An aspirator draws air from its waste bottle to its pump. Two places on that line need the same screw-in hose fitting: the bottle's cap and the housing's lid.

- Both ports are M12 × 1.5, with thread down to 15.5 mm below the seat face. An O-ring lies in a recess of 15.8 mm diameter and must be covered.
- The hose is silicone, 7 mm inside with a 2.5 mm wall, and is pushed on by hand with an estimated 30 N.
- On the bottle, a filter's tail points down into the same short hose. Its tip is 41.5 mm above the seat face.
- The fitting carries 12 L/min of air with little loss, at up to 0.85 bar of vacuum.
- It is screwed in and out by hand, without tools.
- The one on the bottle is steamed at 121 °C for 20 minutes.
- With two in each unit, 4,000 are needed a year.

Glass-filled PPS stays stiff at 121 °C, so the thread and barbs keep their shape through steaming. The part is injection moulded in one piece.

The 14 mm shank is shorter than the port's thread, so the flange reaches its seat. That flange is 19.6 mm across and overlaps the O-ring's recess by 1.9 mm all round. Two wings above it, 17 mm across and 2.6 mm thick, give the fingers a hold in place of a spanner.

The hose can cover the top 16 mm of the stem. Four barbs of 8 mm diameter stretch its 7 mm bore by 14%. A thicker barbed step, 11.2 mm across, lies below them. The whole stem is 39 mm high, which leaves 2.5 mm to the filter's tail.

The bore tapers from 6.4 to 5.2 mm towards the tip. At its narrowest, 12 L/min through 21 mm² makes 9.4 m/s. Air at that speed carries a pressure of about 0.5 mbar, so the loss is slight.

The model, in build123d:

```python
"""Hose nozzle."""

from build123d import *

PORT_D = 12
PORT_L = 14
NOZZLE_H = 39


def rounded(*corners):
    """A face through corners (x, y) or (x, y, radius)."""
    face = Face(Wire.make_polygon([c[:2] for c in corners]))
    for x, y, radius in (c for c in corners if len(c) > 2):
        face = face.fillet_2d(radius, [face.vertices().sort_by_distance((x, y, 0))[0]])
    return face if face.normal_at().Z > 0 else -face


def turned(*profile):
    """A solid of revolution through corners (r, z)."""
    return Solid.revolve(Plane.XZ * rounded(*profile), 360, Axis.Z)


def barbs(start, end, root=3.55, crest=4, count=3):
    """Profile of a hose tail from its foot to its tip; as given, for hose of 7 mm bore."""
    step = (end - start) / (count + 0.5)
    teeth = [(r, end - k * step) for k in range(count, 0, -1) for r in (root, crest)]
    return [(root, start), *teeth, (root, end)]


with BuildPart() as nozzle:
    add(turned((3.2, -PORT_L), (PORT_D / 2, -PORT_L), (PORT_D / 2, 0), (9.8, 0), (9.8, 1.5), (5.6, 1.7), *barbs(11, 23, 5, 5.6), *barbs(23, NOZZLE_H, count=4), (2.6, NOZZLE_H)))
    with BuildSketch(Plane.XZ):  # finger wings
        with Locations((-6.5, 5.5), (6.5, 5.5)):
            RectangleRounded(4, 9, 0.8)
    extrude(amount=1.3, both=True)

result = nozzle.part
```
